Base of a bench filling machine; it carries drive, pump and hopper (750 N) and covers valves and wiring. Washed warm. 300 a year.

Datum: centre of deck top, x lengthwise, z up; bench at z −152.
- End panels, 296 mm wide, fit between the side walls, outer faces at x ±440; M4 screws at x ±431, z −20 and −120, both walls.
- A 220 x 870 mm stainless channel stiffens the deck from below.
- Deck (x,y), M6: (−406,−35), (−406,20), (−49,−35), (−49,20), (32,±35), (275,±35), (100.5,−79), (135.5,−79), (423,−46), (393,46).
- Deck grommets: 16 mm (−385.25,62), (−69.75,62), (−276,12); 25 mm (196,−52).
- Wall −y (x,z): M4 (−405,−17), (−394,−17); 16 mm grommet (−225,−20).
- Wall +y: M4 (−329,−90), (−307,−90), (−233,−90), (−211,−90); M3 (230,−47), (270,−47), (110,−42), (150,−42); 22 mm switches (380,−57), (320,−57), (320,−104); 12 mm gland (260,−102); 8 mm socket (210,−102).

Deck and both walls can be one folded channel, so no seam lets wash water through to the wiring. I use 2 mm 304 sheet: at 300 a year, laser and press brake need no special tools, and the stiffening channel can be spot-welded on.

The channel is 300 mm wide, which leaves 296 mm inside for the end panels, and 880 mm long to end flush with them. Its walls are 140 mm high and stop 12 mm above the bench.

All holes are cut in the flat blank. The outer bend radius is 8 mm, and the nearest hole, the grommet's in the −y wall, stays 4 mm clear of the bend. M6 screws get 7 mm holes and the end panels' M4 screws get 5 mm, so that drive, pump and panels can be set in line before tightening.

Each wall has an arched opening, 354 mm wide and 75 mm high. The welded and folded piece is polished.

The part in FreeCAD (millimetres):

```python
"""Housing."""

import FreeCAD as App
import Part
from FreeCAD import Vector

LENGTH, HEIGHT, SHEET, EDGE_R = 880, 140, 2, 8
WIDTH = 300
DECK = 152  # above the bench
ARCH_W, ARCH_H, ARCH_R = 354, 75, 40
PANEL_SCREW_X, PANEL_SCREW_Z = 431, (32, 132)
DRIVE_L = 343
DRIVE_X = -56
CAP_L = 27.5
PLATE_T = 14
PLATE_FEET = (-35, 20)
PLATE_X = (DRIVE_X - DRIVE_L - PLATE_T / 2, DRIVE_X + PLATE_T / 2)
SUPPORT_X = (32, 275)
SUPPORT_FEET = (-35, 35)
VALVE_X = 408
BLOCK_SCREWS = [(15, -46), (-15, 46)]  # from above: the block leaves the deck with the valve, for washing
LEVER_T = 12
LEVER_OUT = 58
PIVOT_X = 118
ACTUATOR_Y = -(LEVER_OUT + LEVER_T + 9)
BRACKET_SCREWS = (-17.5, 17.5)
AIR_SCREWS = [(-405, 135), (-394, 135)]
SUPPLY_HOLE, LEAD_HOLE, BUNDLE_HOLE = (-225, 132), (-276, 12), (196, -52)
PORT_X = (DRIVE_X - DRIVE_L + CAP_L / 2, DRIVE_X - CAP_L / 2)
DECK_GROMMETS = [(PORT_X[0], 62), (PORT_X[1], 62), LEAD_HOLE]
GROMMET, BIG_GROMMET = (16, 12, 21), (25, 19, 31)  # hole, bore, flange
SOLENOID, DUMP, SOLENOID_SCREWS = (-318, 75), (-222, 75), [(-11, -13), (11, -13)]
STOP, SELECTOR, POWER, PEDAL_GLAND, SOCKET = (380, 95), (320, 95), (320, 48), (260, 50), (210, 50)
STRIP = (250, 105)
RELAYS = (130, 110)
STRIP_SCREWS = (-20, 20)
UPRIGHT_SCREWS = [(x, y) for x in PLATE_X for y in PLATE_FEET] + [(x, y) for x in SUPPORT_X for y in SUPPORT_FEET]
VALVE_SCREWS, HINGE_SCREWS = [(VALVE_X + x, y) for x, y in BLOCK_SCREWS], [(PIVOT_X + x, ACTUATOR_Y) for x in BRACKET_SCREWS]
DECK_SCREWS = UPRIGHT_SCREWS + HINGE_SCREWS
PANEL_SCREWS = [(side * PANEL_SCREW_X, z) for side in (1, -1) for z in PANEL_SCREW_Z]
SOLENOID_AT = [(valve[0] + x, valve[1] + z) for valve in (SOLENOID, DUMP) for x, z in SOLENOID_SCREWS]
STRIP_AT = [(unit[0] + x, unit[1]) for unit in (STRIP, RELAYS) for x in STRIP_SCREWS]
DECK_HOLE, PANEL_HOLE = 7, 5  # coarse, so that the uprights and panels can be set in line
DECK_HOLES = [(DECK_HOLE, DECK_SCREWS + VALVE_SCREWS), (GROMMET[0], DECK_GROMMETS), (BIG_GROMMET[0], [BUNDLE_HOLE])]
NEAR_HOLES = [(PANEL_HOLE, PANEL_SCREWS), (4.5, AIR_SCREWS), (GROMMET[0], [SUPPLY_HOLE])]
FAR_HOLES = [(PANEL_HOLE, PANEL_SCREWS), (4.5, SOLENOID_AT), (3.4, STRIP_AT), (22.3, [STOP, SELECTOR, POWER]), (12.2, [PEDAL_GLAND]), (8.2, [SOCKET])]


def channel(width, height, t, radius, length):
    """A folded channel: the top of its back lies on z = 0, its legs point down."""

    def block(w, h, r):
        box = Part.makeBox(length, w, h, Vector(-length / 2, -w / 2, -height))
        edges = [e for e in box.Edges if e.BoundBox.XLength > 1 and e.BoundBox.ZMin > h - height - 1]
        edges = [e for e in edges if e.BoundBox.YLength < 1]
        return box.makeFillet(r, edges)

    return block(width, height, radius).cut(block(width - 2 * t, height - t, radius - t))


housing = channel(WIDTH, HEIGHT, SHEET, EDGE_R, LENGTH)

arch = Part.makeBox(ARCH_W, 2 * WIDTH, 2 * ARCH_H, Vector(-ARCH_W / 2, -WIDTH, -HEIGHT - ARCH_H))
arch = arch.makeFillet(ARCH_R, [e for e in arch.Edges if e.BoundBox.YLength > 1])
housing = housing.cut(arch)

holes = []
for d, places in DECK_HOLES:
    for x, y in places:
        holes.append(Part.makeCylinder(d / 2, SHEET, Vector(x, y, -SHEET)))

for side, table in ((-1, NEAR_HOLES), (1, FAR_HOLES)):
    for d, places in table:
        for x, z in places:
            holes.append(Part.makeCylinder(d / 2, SHEET, Vector(x, side * WIDTH / 2, z - DECK), Vector(0, -side, 0)))

housing = housing.cut(holes).removeSplitter()

result = housing
Part.show(result)
```
